- Supports a carbon arm tube from inside where metal clamps grip it. The tube is 50 mm outside and 44.6 mm inside.
- One design for both ends of the tube; distances are from the tube's end.
- Inner end: a split socket grips the first 60 mm. Bending at its mouth reaches 328 N m.
- Outer end: a motor clamp spans 6 to 74 mm. Each of its two bands, 14 mm wide, squeezes with up to 10 kN.
- A plastic collar of 41.0 mm must enter the bore at the inner end, and power leads run through.
- It must stay in place for the life of the tube, through vibration and rain.
- 800 a year.

A clamp band presses on the carbon with 10,000 / (50 x 14) = 14 MPa. The tube's 2.7 mm wall could be crushed out of round and split, so it needs a ring behind it.

Drawn 6061 tube of 44.45 mm outside diameter is a stock size that leaves 0.15 mm in the bore. That is 0.075 mm all round, a good gap for epoxy, which fixes the liner. Epoxy alone does not surely separate the aluminium from the carbon: the liner can settle against one side of the bore, and aluminium that touches carbon corrodes in the wet. So glass beads of 0.05 mm are mixed into the epoxy, to keep the two apart. With a 1.5 mm wall the bore is 41.45 mm, so the collar still passes.

The length is 95 mm at both ends. At the socket it runs 35 mm past the mouth, so the support does not end where bending is highest. At the motor it runs 21 mm past the clamp.

The work is a saw cut and broken edges, so that the leads are not chafed.

CAD program (FreeCAD, mm):

```python
"""Tube liner."""

import FreeCAD as App
import Part
from FreeCAD import Vector

INCH = 25.4
LINER_D, LINER_WALL, LINER_L = 1.75 * INCH, 1.5, 95
AFT = Vector(1, 0, 0)


def round_tube(start, end, d, wall):
    """Round tube along X."""
    outer = Part.makeCylinder(d / 2, end - start, Vector(start, 0, 0), AFT)
    inner = Part.makeCylinder(d / 2 - wall, end - start, Vector(start, 0, 0), AFT)
    return outer.cut(inner)


result = round_tube(0, LINER_L, LINER_D, LINER_WALL)
Part.show(result)
```
